- Keeps a cloth filter bag off the motor box above it, so that water can leave the cloth all over.
- Datum: robot's centre on the floor, Z up, mm.
- Four posts end at X ±147.5, Y ±54, Z 70, facing down, with pilots for 4.2 screws.
- Motor box above: lowest at Z 82.5 within X ±56, Y ±39; elsewhere Z 87 or higher.
- Bag below: top at Z 64.5, with lobes rising beside it from Y ±65.5.
- Chassis walls at X ±154.
- A clogged bag pushes up with 2 kPa, about 60 N in all.
- Pool water. 20,000 a year.

The guard has to hold cloth back and otherwise be absent. It is a 3 mm plate with openings of 12 x 11 mm between 3 mm bars, moulded in polypropylene, which is cheap and unharmed by pool water.

It hangs only from its corners, 295 mm apart, and a flat plate would sag. A rim therefore turns up all round, to 17 mm overall and a little over 2 mm thick. Each long side takes half the load: 30 x 295 / 8 = 1,100 N mm over 111 mm³, about 10 MPa. That is strong enough, but rim and bars alone would be too limber. With polypropylene at 1,300 MPa, each long side bows up 5 x 30 x 295³ / (384 x 1,300 x 940) = 8 mm, and a cross bar, which carries 0.03 N/mm over 117 mm, rises 5 x 0.03 x 117⁴ / (384 x 1,300 x 6.75) = 8 mm more. That makes 16 mm where 12.5 mm is free, so a clogged bag would press the plate against the box, which would shut the openings there. The plate stiffens the sides somewhat, but creep takes back more. Six studs, 11 mm tall, therefore stand on the plate where bars cross at X 0 and ±45, Y ±14: they meet the box after 1.5 mm and keep the water's way open. Between them a long bar carries 0.07 N/mm over 45 mm and rises 5 x 0.07 x 45⁴ / (384 x 1,300 x 6.75) = 0.4 mm more; toward the long sides the plate stays below their 8 mm. The next cross bars, at X ±60, would rise 7 + 8 = 15 mm if nothing but the sides held them, and 17 mm is free there. At X ±56, where the box's low part ends, that makes 1.5 + 13.5 x 11 / 15 = 11 mm, still less than 12.5. In truth the studs hold these bars down too, through the long bars, which leaves room for creep. 

The plate's underside at Z 67 leaves 2.5 mm to the slack cloth, and its top lies 12.5 mm below the box as long as the bag does not push. Four ears reach out to the posts. The openings, rim and studs all lie in the direction of pull, so the mould has no slides.

The model, in FreeCAD:

```python
"""Lattice guard. Keeps the bag off the motor box."""

import FreeCAD as App
import Part
from FreeCAD import Vector
from math import copysign, radians, tan

DRAFT = 0.6
CLEAR = 4.8
MOUNTS, MOUNT_Z = [(sx * 147.5, sy * 54) for sx in (1, -1) for sy in (1, -1)], 70
BOX_Y = 42
RIM = 16
GUARD_X = 139.2


def outline(u0, u1, v0, v1, z, r=0):
    if r == 0:
        points = [Vector(u0, v0, z), Vector(u1, v0, z), Vector(u1, v1, z), Vector(u0, v1, z)]
        return Part.makePolygon(points + points[:1])
    a, b, c, d = u0 + r, u1 - r, v0 + r, v1 - r
    up = Vector(0, 0, 1)
    return Part.Wire([
        Part.makeLine(Vector(a, v0, z), Vector(b, v0, z)),
        Part.makeCircle(r, Vector(b, c, z), up, 270, 360),
        Part.makeLine(Vector(u1, c, z), Vector(u1, d, z)),
        Part.makeCircle(r, Vector(b, d, z), up, 0, 90),
        Part.makeLine(Vector(b, v1, z), Vector(a, v1, z)),
        Part.makeCircle(r, Vector(a, d, z), up, 90, 180),
        Part.makeLine(Vector(u0, d, z), Vector(u0, c, z)),
        Part.makeCircle(r, Vector(a, c, z), up, 180, 270),
    ])


def pulled(u, v, start, end, r=0, draft=DRAFT):
    """Extrudes a rectangle from start to end; the draft narrows it toward end.

    Spans are (from, to), or one number for plus and minus.
    """
    (u0, u1), (v0, v1) = (sorted(s) if isinstance(s, tuple) else (-s, s) for s in (u, v))
    base = outline(u0, u1, v0, v1, start, r)
    if draft == 0:
        return Part.Face(base).extrude(Vector(0, 0, end - start))
    t = abs(end - start) * tan(radians(draft))
    tip = outline(u0 + t, u1 - t, v0 + t, v1 - t, end, r - t if r else 0)
    return Part.makeLoft([base, tip], True, True)


def grid(dx, dy, nx, ny):
    return [((i - (nx - 1) / 2) * dx, (j - (ny - 1) / 2) * dy) for i in range(nx) for j in range(ny)]


under, half = MOUNT_Z - 3, BOX_Y + RIM + 3
guard = pulled(GUARD_X, half + 0.2, under, MOUNT_Z + 14, r=6)
guard = guard.cut(pulled(GUARD_X - 2.4, half - 2.2, MOUNT_Z + 14, MOUNT_Z, r=4))

pads = [
    pulled((copysign(GUARD_X - 7.2, x), x + copysign(5.5, x)), (y - 5.5, y + 5.5), under, MOUNT_Z, r=3, draft=0)
    for x, y in MOUNTS
]
guard = guard.multiFuse(pads).removeSplitter()

holes = [Part.makeBox(12, 11, 3, Vector(x - 6, y - 5.5, under)) for x, y in grid(15, 14, 18, 8)]
holes += [Part.makeCylinder(CLEAR / 2, 3, Vector(x, y, under)) for x, y in MOUNTS]
guard = guard.cut(holes)

# studs where bars cross: they hold the plate off the motor box when a clogged bag pushes
stud = pulled(2.5, 1.3, MOUNT_Z, MOUNT_Z + 11)
studs = [stud.translated(Vector(x, y, 0)) for x, y in grid(45, 28, 3, 2)]
guard = guard.multiFuse(studs).removeSplitter()

result = guard
Part.show(result)
```
